The springs and magnet of a vibratory drive are shrouded by two half-shells of 1 mm stainless sheet, 95 in outside radius and 84 high, which leave a gap of 1 mm at each of two opposite seams. This part closes one seam over its full height and ties the halves together there: it stays on one half when that is taken off, and is held over the other by two M5 screws with 9.5 heads, which go through that half into the iron base 15 and 45 above the shroud's lower edge and 7.8 from the seam. The base shakes at 100 Hz in a dry hall, a swinging plate runs 3 above the shroud and a fixed one lies 2 below it, and 400 pieces are needed a year.

A strip that stays on one half and is screwed over the other lets two screws hold both: they clamp the far half directly and the near one through the strip. Otherwise the near half's end would stand free on a shaking base.

I use 1 mm stainless 304, the same sheet as the shells, so it spot-welds to them evenly. At 400 a year it is laser-cut flat, about 28 x 84 with two 5.5 holes, then rolled to 95 inside so that it lies on the shells.

The seam is not in its middle. The welded side laps 11.1, because a row of spots in 1 mm sheet needs a lap of about 11: one of 7.8 would be 3 too little, and the weld would burst out at the edge. The screwed side laps 16, because the 9.5 heads need a seat: with the holes 7.8 from the seam, 3 stays free between head and gap, and 3.6 on the outer side. The strip is exactly as high as the shroud, so it keeps the same 3 from the swinging plate.

The part in FreeCAD (millimetres):

```python
"""Seam strip, in its place on the drive: z runs up the drive's axis, the shroud's lower edge is at z = 22, and the seam's middle at -144 degrees."""

import math
import FreeCAD as App
import Part
from FreeCAD import Vector

UP = Vector(0, 0, 1)


def sin(degrees):
    return math.sin(math.radians(degrees))


def cos(degrees):
    return math.cos(math.radians(degrees))


def polar(radius, angle):
    return radius * cos(angle), radius * sin(angle)


CLEAR = {3: 3.4, 4: 4.5, 5: 5.5, 6: 6.6, 8: 9, 10: 11, 12: 13.5}
DRIVE_R, SHROUD_T, SHROUD_Z = 95, 1, (22, 106)
SEAM_STRIP = (-151, -134)  # the welded side's edge, and the screwed side's
SEAM_SCREW = -139
SHROUD_SCREW_Z = (37, 67)


def drill(radius, angle, z, d, depth):
    """A radial drill that starts at the radius and runs in towards the axis."""
    out = Vector(*polar(1, angle), 0)
    return Part.makeCylinder(d / 2, depth, Vector(*polar(radius, angle), z), -out)


height = SHROUD_Z[1] - SHROUD_Z[0]
base = Vector(0, 0, SHROUD_Z[0])
strip = Part.makeCylinder(DRIVE_R + SHROUD_T, height, base, UP, SEAM_STRIP[1] - SEAM_STRIP[0])
strip = strip.cut(Part.makeCylinder(DRIVE_R, height, base, UP))
strip = strip.rotated(Vector(0, 0, 0), UP, SEAM_STRIP[0])

# The drills start 1 mm outside the strip
for z in SHROUD_SCREW_Z:
    strip = strip.cut(drill(DRIVE_R + SHROUD_T + 1, SEAM_SCREW, z, CLEAR[5], 4))

result = strip
Part.show(result)
```
